Behind each breaker panel's cable room lies a chamber that receives hot gas if an arc bursts the tank above. Design the closure of its outlet.

The outlet is an opening 300 mm wide and 260 high, with 10 mm corners, in a flat 2 mm steel rear sheet. On the sheet's outer face, screw heads begin 187 mm to each side of the opening's centre, 165 mm below it and 210 mm above.

In normal service the closure lets warm air out but stops a 1 mm wire (IP4X). In an arc it must give way to the rear, well before the rear sheet's four screws do. It works once and is then replaced with its sheet. Indoors, damp. 600 a year.

The closure has to be the weakest thing in the rear wall, so it is a flat flap of 0.8 mm DC01 on a 2 mm sheet. Even 0.01 MPa pushes on the opening with 300 × 260 × 0.01 = 780 N.

It measures 330 × 290 mm and laps the opening by 15 mm all round, clear of the screw heads. Spot welds along the top act as the hinge. Tacks at the two lower corners tear first, so the flap swings up and out. The tearing pressure is to be tested.

For the warm air there are 24 slots, 64 mm long and 0.9 mm high, in three columns. They give 1,380 mm² and stay under the 1 mm wire. A laser cuts outline and slots in one go. The flap is powder-coated together with its sheet.

The part in CadQuery (millimetres):

```python
"""Feeder relief flap."""

import cadquery as cq

FEEDER_WIDTH = 420
RELIEF_EDGE = 60
RELIEF_H = 260
RELIEF_LAP = 15
RELIEF_T = 0.8
VENT = (64, 0.9)


def relief_flap(width):
    """Spot-welded along its top and tacked at its lower corners: an arc tears it open to the rear. Its vents stop a 1 mm wire."""
    columns = width // 110
    vents = cq.Workplane("XZ").rarray(80, 20, columns, 8).rect(*VENT).extrude(-RELIEF_T)
    return (
        cq.Workplane("XZ")
        .rect(width - 2 * (RELIEF_EDGE - RELIEF_LAP), RELIEF_H + 2 * RELIEF_LAP)
        .extrude(-RELIEF_T)
        .edges("|Y")
        .fillet(5)
        .cut(vents)
    )


result = relief_flap(FEEDER_WIDTH)
```
